Wanted: the clockwise propeller, seen from above, for a 50 g toy quadcopter. It lifts 12.5 g in hover at about 21,000 rpm, for 0.6 mN·m, and should reach 20 g at 27,000 rpm within 1 mN·m.

It goes directly on a plain 1 mm steel motor shaft that stands 3.9 mm above the top of the motor's sleeve. Take that top face and the shaft's axis as datum. The nearest rotor axis is 75 mm away. When the craft is stowed, the blade lies over another hub that reaches 1.5 mm above the datum, between radius 10.8 and 14.2.

Blades will hit walls and furniture, and owners must be able to pull a damaged propeller off and push on a new one. Each craft has two of this hand: 400,000 a year.

Polypropylene bends on impact where a stiffer plastic would chip, and it stretches over the shaft without cracking. It is moulded with the sprue on the hub, so both blades fill alike.

I choose two blades and 52 mm. Ideal hover power over that disc is about 0.6 W, and 0.6 mN·m at 21,000 rpm is 1.3 W, which leaves room for blade drag. The chord is widest, 6.7 mm, at radius 10, and narrows toward the tip. Edges are 0.2 mm thick, with up to 0.9 between them so that the long blades fill; that costs some drag. The thrust at 27,000 rpm has to be tested.

The hub is 3.3 mm across, with a 0.95 mm bore for the press fit. The bore ends 3.4 mm up, so the hub stops 0.5 mm clear of the sleeve, and a 0.7 mm vent lets the air out. The blades stand 2.4 mm up the hub: where they cross the stowed neighbour, even their low trailing edges clear it by about 0.4 mm.

The part in FreeCAD (millimetres):

```python
"""Propeller A. It is drawn with z = 0 at the foot of its hub, 0.5 above the top of the motor's sleeve.

SLEEVE_TOP_Z, MOTOR_TOP_Z and HUB_Z are heights in the whole craft; only their differences count here.
"""

import FreeCAD as App
import Part
from FreeCAD import Vector

WALL = 1.1
SLEEVE_TOP_Z = 25.5
SHAFT_D = 1.0
SHAFT_L = 5
MOTOR_TOP_Z = SLEEVE_TOP_Z - WALL
HUB_Z, HUB_H, HUB_D = 26, 5, 3.3
HUB_BORE_D, HUB_VENT_D = SHAFT_D - 0.05, 0.7  # the motor maker's fit for a pressed-on propeller
HUB_BORE_L = MOTOR_TOP_Z + SHAFT_L - HUB_Z
BLADE_Z = 2.4  # above the foot of the hub
BLADE = ((0.9, 1.0, 1.0, 1.3, 0.9), (2.5, 1.7, 2.0, 1.9, 0.9), (5, 2.5, 3.0, 2.0, 0.9), (10, 2.9, 3.8, 1.9, 0.9), (16, 2.7, 3.6, 1.5, 0.9),
         (21, 2.15, 2.75, 1.0, 0.85), (24.5, 1.55, 1.95, 0.65, 0.8), (26, 1.0, 1.25, 0.4, 0.5))  # radius, leading edge, trailing edge, rise between them, thickness
AEROFOIL = ((0, 0), (0.1, 0.75), (0.35, 1), (0.7, 0.9), (1, 0))  # share of the chord from the leading edge, and of the thickness beyond that of the edges
BLADE_EDGE, BLADE_CAMBER = 0.2, 0.05  # between their thin edges the blades are thicker, so that they fill


def bore(d, z_mouth, z_end, lead_in):
    """A plain hole with a lead-in at its mouth."""
    way, r = (1 if z_end > z_mouth else -1), d / 2
    return turned([(0, z_mouth), (r + lead_in, z_mouth), (r, z_mouth + way * lead_in), (r, z_end), (0, z_end)])


def turned(profile):
    points = [Vector(r, 0, z) for r, z in profile]
    return Part.Face(Part.makePolygon(points + points[:1])).revolve(Vector(0, 0, 0), Vector(0, 0, 1), 360)


def spline(points):
    curve = Part.BSplineCurve()
    curve.interpolate(points)
    return curve.toShape()


def blade_line(row, face=0):
    """A blade's section from its trailing to its leading edge, as points: the upper face (1), the lower (-1) or the camber line (0)."""
    radius, lead, trail, rise, thickness = row
    chord = lead + trail
    return [Vector(radius, lead - s * chord,
                   BLADE_Z + rise * (0.5 - s) + 4 * s * (1 - s) * BLADE_CAMBER * chord + face * (BLADE_EDGE + full * (thickness - BLADE_EDGE)) / 2)
            for s, full in reversed(AEROFOIL)]


def make_propeller_b():
    """Turns anticlockwise seen from above; about 26 mm of pitch."""
    sections = []
    for row in BLADE:
        upper, lower = blade_line(row, 1), blade_line(row, -1)
        sections.append(Part.Wire([
            spline(upper),
            Part.LineSegment(upper[-1], lower[-1]).toShape(),
            spline(lower[::-1]),
            Part.LineSegment(lower[0], upper[0]).toShape(),
        ]))
    blade = Part.makeLoft(sections, True, False, False, 8)  # solid, not ruled, not closed, highest degree

    hub = turned([(0, 0), (HUB_D / 2 - 0.15, 0), (HUB_D / 2, BLADE_Z), (HUB_D / 2 - 0.05, HUB_H), (0, HUB_H)])
    rim = [e for e in hub.Edges if e.BoundBox.ZMin > HUB_H - 0.01 and isinstance(e.Curve, Part.Circle)]
    hub = hub.makeFillet(0.6, rim)

    propeller = hub.fuse([blade, blade.rotated(Vector(0, 0, 0), Vector(0, 0, 1), 180)]).removeSplitter()
    propeller = propeller.cut(bore(HUB_BORE_D, 0, HUB_BORE_L, 0.2))  # pressed on the 1 mm shaft until that meets the step
    propeller = propeller.cut(Part.makeCylinder(HUB_VENT_D / 2, HUB_H + 1))
    return propeller.removeSplitter()


piece = make_propeller_b()

result = piece.mirror(Vector(0, 0, 0), Vector(0, 1, 0))
Part.show(result)
```
